A 36 V power board, 100 x 66 mm and 1.6 thick, needs an enclosure on a robot's wooden deck. All positions are from its middle, to the right and to the rear. Its holes are at ±46, ±29; relays stand 20 mm high on it, and a blade fuse at 22, 24 reaches 24 mm and must be changed from outside. Plugs leave on the right at 12 and -12 (15.6 wide, 8.2 high); in front at -37.5 and -28.5 (7.4 x 6.1), -16.5 (10.2 x 5.2), 19.5 (15.8 x 8.5) and 35 (12 x 4.8); and at the rear at -35 (9 x 11). Caster bolts with 15 mm washers stand at -65, -32 and -65, 2. The relay coils give off 2.2 W. Ten a year, indoors.

I hang the board from the roof. Four corner posts reach down to it, and its screws enter from below, so box and board are put together on the bench and set on the deck as one. The board then lies 5 mm above the wood, which clears its pins and screw heads.

The box is printed in PETG on its roof, so the posts rise without support. Only the two ears need it: they stand out 11 mm from the walls, 26 mm above the print bed. It measures 106 x 72 x 30 mm with 2 mm walls and 1 mm round the board. The relays clear the roof by 1.4. Each plug has a window that opens down to the deck.

A 24 x 14 mm opening lets a fuse puller reach the fuse, which stands 0.6 mm proud. Eight slots, 2 x 32 mm, let the coils' heat out.

The left ear sits midway between the two caster bolts. The right one is at the rear corner, clear of the large plugs.

CAD program (build123d, mm):

```python
"""Power box."""

from math import copysign
from build123d import *

SIDES = (-1, 1)
CLEAR_M3 = 3.4
SHELF_PILOT = 2.5
PCB_T = 1.6
PRINT_WALL = 2
PH_PITCH = 2
PH_POLES = RANGER_POLES, SERIAL_POLES, SENSE_POLES = 4, 3, 5  # each kind of lead has its own count, so that two kinds can't be swapped
PH_SOCKET, PH3_SOCKET, PH5_SOCKET = ((poles * PH_PITCH + 2, 4.8, 7) for poles in PH_POLES)  # JST S4B-, S3B- and S5B-PH-K
XH_SOCKET = (7.4, 6.1, 11.5)
EAR_T = 4
POWER_BOARD = (100, 66)
POWER_LIFT = 5
POWER_H = 30
POWER_GAP = 1
POWER_SCREWS = [(a * 46, b * 29) for a in SIDES for b in SIDES]
POWER_POST = 7
POWER_EARS, POWER_EAR_D = [(-59, -15), (59, 29)], 10
POWER_VENTS, POWER_VENT = [(x, -9) for x in range(-10, 36, 6)], (2, 32)
MAIN_FUSE_AT = (22, 24)
FUSE_WINDOW = (24, 14)
BATTERY_SOCKET, DRIVE_SOCKET, CONVERTER_SOCKET = (53, 12, 0), (50, -12, 0), (-16.5, -33, 270)
BRAKE_SOCKET = (19.5, -35, 270)
SWITCH_SOCKETS, SENSE_SOCKET, CHARGE_SOCKET = [(-37.5, -35, 270), (-28.5, -35, 270)], (35, -35, 270), (-35, 36, 90)
XT60 = (15.6, 8.2, 7.5, 7.2)
XT30 = (10.2, 5.2, 6, 5)
VH_HEADER = (15.8, 8.5, 6.5)
JACK_SIZE = (9, 11, 14.4)
ON_END = (Align.CENTER, Align.CENTER, Align.MIN)
CUT = Mode.SUBTRACT


def around(middle, size):
    return middle - size / 2, middle + size / 2


def block(x, y, z, mode=Mode.ADD):
    with Locations((min(x), min(y), min(z))):
        Box(abs(x[1] - x[0]), abs(y[1] - y[0]), abs(z[1] - z[0]), align=Align.MIN, mode=mode)


def pad(w, h, r, z, at=(0, 0), mode=Mode.ADD):
    with BuildSketch(Plane.XY.offset(z[0])) as outline:
        with Locations(at):
            RectangleRounded(w, h, r)
    extrude(outline.sketch, z[1] - z[0], mode=mode)


def rounds(points, d, z, mode=Mode.ADD):
    with Locations(*[(x, y, z[0]) for x, y in points]):
        Cylinder(d / 2, z[1] - z[0], align=ON_END, mode=mode)


def sunk_holes(points, top, depth, d=CLEAR_M3, head=6.2):
    with Locations(*[(x, y, top) for x, y in points]):
        CounterSinkHole(d / 2, head / 2, depth, 90)


w, length = (size + 2 * POWER_GAP for size in POWER_BOARD)
board, roof = POWER_LIFT + PCB_T, POWER_H - PRINT_WALL
rows = [([BATTERY_SOCKET], XT60), ([DRIVE_SOCKET], XT60), ([SENSE_SOCKET], PH5_SOCKET), ([CHARGE_SOCKET], JACK_SIZE), (SWITCH_SOCKETS, XH_SOCKET), ([CONVERTER_SOCKET], XT30),
        ([BRAKE_SOCKET], VH_HEADER)]
with BuildPart() as box:
    pad(w + 2 * PRINT_WALL, length + 2 * PRINT_WALL, PRINT_WALL, (0, POWER_H))
    for x, y in POWER_EARS:
        block((0, x), around(y, POWER_EAR_D), (0, EAR_T))
    rounds(POWER_EARS, POWER_EAR_D, (0, EAR_T))
    sunk_holes(POWER_EARS, EAR_T, EAR_T)
    block(around(0, w), around(0, length), (0, roof), CUT)
    for x, y in POWER_SCREWS:
        block((x - copysign(POWER_POST / 2, x), copysign(w / 2, x)), (y - copysign(POWER_POST / 2, y), copysign(length / 2, y)), (board, roof))
    rounds(POWER_SCREWS, SHELF_PILOT, (board, board + 10), CUT)
    for sockets, size in rows:  # windows for the plugs, open toward the deck
        with Locations(*[Pos(x, y) * Rot(0, 0, bearing) for x, y, bearing in sockets]):
            Box(8, size[0] + 2, board + size[1] + 1, align=ON_END, mode=CUT)
    pad(*FUSE_WINDOW, 2, (roof, POWER_H), MAIN_FUSE_AT, CUT)
    with Locations(*[(x, y, roof) for x, y in POWER_VENTS]):
        Box(*POWER_VENT, PRINT_WALL, align=ON_END, mode=CUT)

result = box.part
```
